A wind-up motor needs a one-way clutch between its winding shaft and its main wheel. Distances are along and from the shaft's axis.

1. The shaft has a 3.0 mm square whose corners are rounded to 3.8 mm. The clutch turns with it, and is held against the shoulder at the square's end by four lugs staked up from the square behind it.
2. Only 0.2 mm of length is left for its body, with the wheel's face 0.1 mm beyond.
3. The wheel is 0.8 mm thick and has six equal windows between radii of 3.6 and 6.8 mm, parted by spokes 1.1 mm wide. Each spoke runs parallel to a radius, with its driven face 1.63 mm ahead of that radius, the way the spring unwinds.
4. The mainspring lies on the other side and must be kept out of those windows.
5. Two pinions come within 9.1 mm of the axis at this place.
6. While the key winds, it slips with a click at least every 30 degrees. When the key is let go, it holds up to 0.03 N m.
7. It must survive 1,000 windings of up to 10 turns. Yearly need: 30,000.

There is room for one thin sheet only, so disc and pawls are one piece of hard spring strip, 0.15 mm thick. It is blanked and its fingers are set up.

Four fingers over six windows give a click every 30 degrees, and two opposite ones hold at once. Each finger is 1.8 mm wide and 6.2 mm long, centred 5.1 mm from the axis. The last 2.6 mm is bent up by 12 degrees, so that it stands 0.45 mm into the wheel. Riding over a spoke bends it to about 1.5 × 206,000 × 0.15 × 0.45 / 6.2² = 540 MPa, which hard strip bears many times.

When driving, a finger is pushed endwise with 30 / 5.1 / 2 = 2.9 N. Even as a free-ended strut it would buckle only near 6.7 N.

The disc is 17.2 mm wide. That covers the windows against the spring and clears the pinions by 0.5 mm.

The model, in OpenSCAD:

```openscad
// Ratchet. Its fingers point the way the spring unwinds; their toes stand 0.45 into the main wheel.

$fn = 96;

CORE_SQUARE = 3.0;
JOURNAL_D = 3.8;
RATCHET_D = 17.2;
RATCHET_T = 0.15;
FINGERS = 4;
FINGER_R = 5.1;
FINGER_W = 1.8;
FINGER_L = 6.2;
FINGER_TIP = -1.6;
TOE_L = 2.6;
TOE_BEND = 12;

root = FINGER_TIP + FINGER_L;
knee = FINGER_L - TOE_L;
bend_r = 5 * RATCHET_T;  // inside radius
eps = 0.01;

module box(x0, x1, y0, y1, radius) {
    offset(r = radius) offset(delta = -radius)
        translate([x0, y0]) square([x1 - x0, y1 - y0]);
}

// Points of an arc that starts at the bottom of a circle and turns up by TOE_BEND.
function bend(r, centre, steps = 8) =
    [for (k = [0 : steps])
        let (a = TOE_BEND * k / steps)
        centre + r * [sin(a), -cos(a)]];

function reversed(points) = [for (k = [len(points) - 1 : -1 : 0]) points[k]];

// A finger seen on edge: x counts from its root toward its toe, y across the sheet.
module strip(t, r) {
    centre = [knee - (r + t / 2) * tan(TOE_BEND / 2), r + t / 2];
    toe = [FINGER_L, TOE_L * tan(TOE_BEND)];
    across = t / 2 * [-sin(TOE_BEND), cos(TOE_BEND)];
    polygon(concat(
        [[-t / 2, -t / 2]],
        bend(r + t, centre),
        [toe - across, toe + across],
        reversed(bend(r, centre)),
        [[-t / 2, t / 2]]
    ));
}

module finger() {
    translate([FINGER_R, root, -RATCHET_T / 2])
        rotate([90, 0, -90])
            linear_extrude(FINGER_W, center = true)
                strip(RATCHET_T, bend_r);
}

module core_hole() {
    intersection() {
        square(CORE_SQUARE + 0.04, center = true);
        circle(JOURNAL_D / 2 + 0.02);
    }
}

module window() {
    box(FINGER_R - FINGER_W / 2 - 0.5, FINGER_R + FINGER_W / 2 + 0.5,
        FINGER_TIP - 0.6, root, 0.2);
}

union() {
    difference() {
        translate([0, 0, -RATCHET_T])
            cylinder(h = RATCHET_T, d = RATCHET_D, $fn = 192);
        translate([0, 0, -RATCHET_T - eps])
            linear_extrude(RATCHET_T + 2 * eps) {
                core_hole();
                for (k = [0 : FINGERS - 1])
                    rotate(360 * k / FINGERS) window();
            }
    }
    for (k = [0 : FINGERS - 1])
        rotate(360 * k / FINGERS) finger();
}
```
